Three of these rods hold the left and right halves of a small robot together across an open pocket for a game disc.

Requirements:
- The plates' facing surfaces are 95.25 mm apart.
- Each plate is 6.35 thick. Its hole is 4.2 across, with a recess 5.0 wide and 1.2 deep at both faces.
- Pupils push the plates on by hand, without tools, and can pull them off again.
- The lowest rod's axis lies 12.7 above the floor. It must stop a sliding disc 13 thick and itself stay off the floor.
- Worst load: 12 N across the middle, when the robot pushes with all its grip against something in the pocket.
- Dry indoor use, with frequent rebuilding. 150,000 a year.

Ends that spring through a hole again and again call for acetal, and one moulding can hold both the rod and its two snaps.

Held at its ends, the rod sees 12 × 95.25 / 4 = 286 N mm. A cross of two fins, 5.5 by 2 mm, has a section modulus of 10.9 mm³, so it bears 26 MPa against a yield of about 65. The cross also keeps the plastic thin; a solid 6 mm bar would shrink and bow. Round shoulders, 6 mm across and 1.5 long, tie the fins together along the rod. The end ones seat on the plates, since they are wider than the 5.0 recess.

Each end has a 4.1 shank, slit 5.5 deep into two prongs. The lips measure 4.8, so each prong bends 0.3 to pass the 4.2 hole, then catches in the far recess. The tip ends 6.2 from the shoulder, inside the plate. The mould parts along the axis.

The part in CadQuery (millimetres):

```python
"""Tie standoff."""

import cadquery as cq

PITCH = 12.7
LAYER = PITCH / 2  # thickness of a plate
HOLE = 4.2
RECESS_DEPTH = 1.2
SHANK, LIP, LIP_RAMP, LIP_LAND, TIP = 4.1, 4.8, 0.25, 0.1, 3.8
PIN_REACH, PIN_PLAY = 6.2, 0.05
SLIT, SLIT_MOUTH, SLIT_DEPTH = 1.4, 2.2, 5.5
STANDOFF, FIN, FIN_SPAN, SHOULDER = 6.0, 2.0, 5.5, 1.5
TIE_LENGTH = 7.5 * PITCH


def pin_end():
    """One sprung end along +x: flange, shank, and two prongs that thin toward their tips. Each lip is an arc of the hole's radius, set 0.3 out, so it passes
    when its prong has bent 0.3 (2.8 % strain). It goes in with about 25 N; its back is a 55 degree ramp that holds about 50 N, and a hand can pull it out."""
    flange, catch, barb, root = RECESS_DEPTH - PIN_PLAY, LAYER - RECESS_DEPTH, (LIP - HOLE) / 2, PIN_REACH - SLIT_DEPTH + SLIT / 2
    crest, sunk = catch + LIP_RAMP, LIP_RAMP / 2
    lip = (
        cq.Workplane("XY", origin=(0, barb, 0))
        .polyline([(catch - sunk, 0), (PIN_REACH, 0), (PIN_REACH, TIP / 2 - barb), (crest + LIP_LAND, HOLE / 2), (crest, HOLE / 2),
                   (catch - sunk, (SHANK - (LIP - SHANK) / 2) / 2 - barb)])
        .close()
        .revolve(360, (0, 0, 0), (1, 0, 0))
        .intersect(cq.Workplane("XY").box(4 * LIP, LIP, 2 * LIP, centered=(True, False, True)))
    )
    slit = (
        cq.Workplane("XY")
        .moveTo(root, -SLIT / 2)
        .lineTo(PIN_REACH, -SLIT_MOUTH / 2)
        .lineTo(PIN_REACH, SLIT_MOUTH / 2)
        .lineTo(root, SLIT / 2)
        .threePointArc((root - SLIT / 2, 0), (root, -SLIT / 2))
        .close()
        .extrude(LIP, both=True)
    )
    return (
        cq.Workplane("XY")
        .polyline([(0, 0), (crest, 0), (crest, SHANK / 2), (flange, SHANK / 2), (flange, LIP / 2), (0, LIP / 2)])
        .close()
        .revolve(360, (0, 0, 0), (1, 0, 0))
        .union(lip)
        .union(lip.rotate((0, 0, 0), (1, 0, 0), 180))
        .cut(slit)
    )


def fluted_leg(length):
    """A rod from x = 0 to length with a pin at x = 0; a cross of fins with a round shoulder at each end and others evenly between, here 13.4 apart."""
    bays = int(length / PITCH + 0.1)
    bay = (length - SHOULDER) / bays
    leg = (
        cq.Workplane("XY")
        .box(length, FIN_SPAN, FIN, centered=(False, True, True))
        .union(cq.Workplane("XY").box(length, FIN, FIN_SPAN, centered=(False, True, True)))
    )
    for k in range(bays + 1):
        leg = leg.union(cq.Workplane("YZ", origin=(k * bay, 0, 0)).circle(STANDOFF / 2).extrude(SHOULDER))
    return leg.union(pin_end().rotate((0, 0, 0), (0, 0, 1), 180))


length = TIE_LENGTH

result = fluted_leg(length).union(pin_end().translate((length, 0, 0)))
```
